A cross tube on a crane's carriage is open at both ends. Close them, so that no tool or hand gets in.

- The tube is 100 mm wide, 80 mm high and has 4 mm walls; its outer corners have a radius of 8 mm.
- It lies level. Its only other opening is a 6.5 mm hole at mid-height, so washing water that gets in would stand in the bottom.
- The tube ends 521 mm from the carriage's middle. Nothing may pass 600 mm, where the load's edge runs.
- There is no load beyond knocks in handling.
- The closed tube is painted together with the carriage.
- 80 a year.

With no load to carry, the cap only has to weld well and let water out. It is laser-cut from 4 mm S355, the same thickness as the tube's walls, so both edges heat alike under the torch. Its outline repeats the tube's 100 × 80 mm with 8 mm corners, and the seam can be ground flush all round. The cap then ends at 525 mm, far inside the 600 mm limit.

An 8 mm hole sits 28 mm below the centre. Its lower edge is 4 mm above the tube's inside floor, so only a shallow film can stay behind. It also vents the tube while the last seam is closed. Off-centre as it is, the cap must be welded with its hole down. A plastic plug would be cheaper, but can be knocked out and cannot be painted in with the frame.

The model, in CadQuery:

```python
"""Tie cap."""

import cadquery as cq

PLUG_T = 4
CROSS_TUBES = {
    "End tie": (100, 80, 4),
}


def tube_cap(w, h, wall, vents=()):
    cap = cq.Workplane("XY").rect(w, h).extrude(PLUG_T).edges("|Z").fillet(2 * wall)
    if vents:
        cap = cap.cut(cq.Workplane("XY").pushPoints(vents).circle(8 / 2).extrude(PLUG_T))
    return cap


def make_tie_cap():
    return tube_cap(*CROSS_TUBES["End tie"], vents=[(0, -28)])


result = make_tie_cap()
```
